Job: close the cable channel in the underside of a screen arm, so that cables can't hang out and the arm can be wiped.

Measure from the shoulder axis, along the arm. The arm is 50 mm wide and ends in a round hub of 78 mm at x = 360. The channel is 34 mm wide. It starts at x = 22, above the shoulder, and opens into a 68 mm round pocket in that hub. M3 threads wait at x = 80 and 280, 21 mm to each side. At the shoulder the arm turns on another 78 mm hub, whose top lies only 1 to 2 mm below the arm's underside.

A second arm swings underneath, and its screw heads pass 2.7 mm below this one. The cover carries nothing but the odd knock, and comes off to change a cable. 400 a year.

The 2.7 mm under the arm settles most of this. A 2 mm sheet leaves 0.7 mm to the passing screw heads, and its own screws must be flush. M3 countersinks are about 1.7 mm deep, so they just fit in that sheet.

I cut it from aluminium 5052 by laser, break the edges on the router because hands meet them, and powder coat it.

It starts at x = 42. That stays 3 mm outside the shoulder's hub, which it would otherwise hit; the channel's first part lies over that hub and needs no cover. Elsewhere it follows the arm: 50 mm wide, flush with its sides, with a 77 mm round end that stays half a millimetre inside the hub's edge. It thus rests on 8 mm of metal along both sides and 4.5 mm round the pocket.

The screws are why the sides are flush. Their countersinks are 6.7 mm wide, and sides half a millimetre inside the arm's would leave only 0.14 mm of sheet beside them, so the router would cut into them as it breaks the edge. At the arm's full width 0.64 mm is left. The router takes 0.3 mm off the edge, and 0.34 mm stays. The play in the screw holes can let one side stand out by 0.2 mm, so I break the long edges on both faces.

CAD program (FreeCAD, mm):

```python
"""Arm cover."""

import FreeCAD as App
import Part
from FreeCAD import Vector
from math import sqrt

HUB_D = 78
INNER_ARM = 360
ARM_WIDTH = 50
ARM_COVER_SCREWS = [(x, y) for x in (80, 280) for y in (-21, 21)]
Z = Vector(0, 0, 1)


def blended(radius, start, end, width, hub_d, z):
    """The arm and its round end as one face, with its inside corners rounded."""
    half, hub_r = width / 2, hub_d / 2
    hub = Vector(end, 0, z)
    rise = half + radius
    center = Vector(end - sqrt((hub_r + radius) ** 2 - rise ** 2), rise, z)
    to_hub = (hub - center).normalize()
    on_arm = Vector(center.x, half, z)
    middle = center + (to_hub + Vector(0, -1, 0)).normalize() * radius
    on_hub = center + to_hub * radius

    def opposite(p):
        return Vector(p.x, -p.y, p.z)

    corner = Vector(start, half, z)
    edges = [
        Part.LineSegment(opposite(corner), opposite(on_arm)).toShape(),
        Part.Arc(opposite(on_arm), opposite(middle), opposite(on_hub)).toShape(),
        Part.Arc(opposite(on_hub), hub + Vector(hub_r, 0, 0), on_hub).toShape(),
        Part.Arc(on_hub, middle, on_arm).toShape(),
        Part.LineSegment(on_arm, corner).toShape(),
        Part.LineSegment(corner, opposite(corner)).toShape(),
    ]
    return Part.Face(Part.Wire(edges))


def sinks(shape, d, mouth, start, end, places):
    """Holes with a 90 degree countersink or lead-in at their start."""
    for x, y in places:
        p = Vector(x, y, start)
        shape = shape.cut(Part.makeCylinder(d / 2, end - start, p, Z))
        shape = shape.cut(Part.makeCone(mouth / 2, d / 2, (mouth - d) / 2, p, Z))
    return shape


def make_arm_cover():
    # As wide as the arm, which leaves 0.64 beside the countersinks; break the long edges by 0.3 and no more
    cover = blended(9, 42, INNER_ARM, ARM_WIDTH, HUB_D - 1, -2).extrude(Vector(0, 0, 2))
    # For countersunk screws to ISO 10642.
    return sinks(cover, 3.4, 2.24 * 3, -2, 0, ARM_COVER_SCREWS)


result = make_arm_cover()
Part.show(result)
```
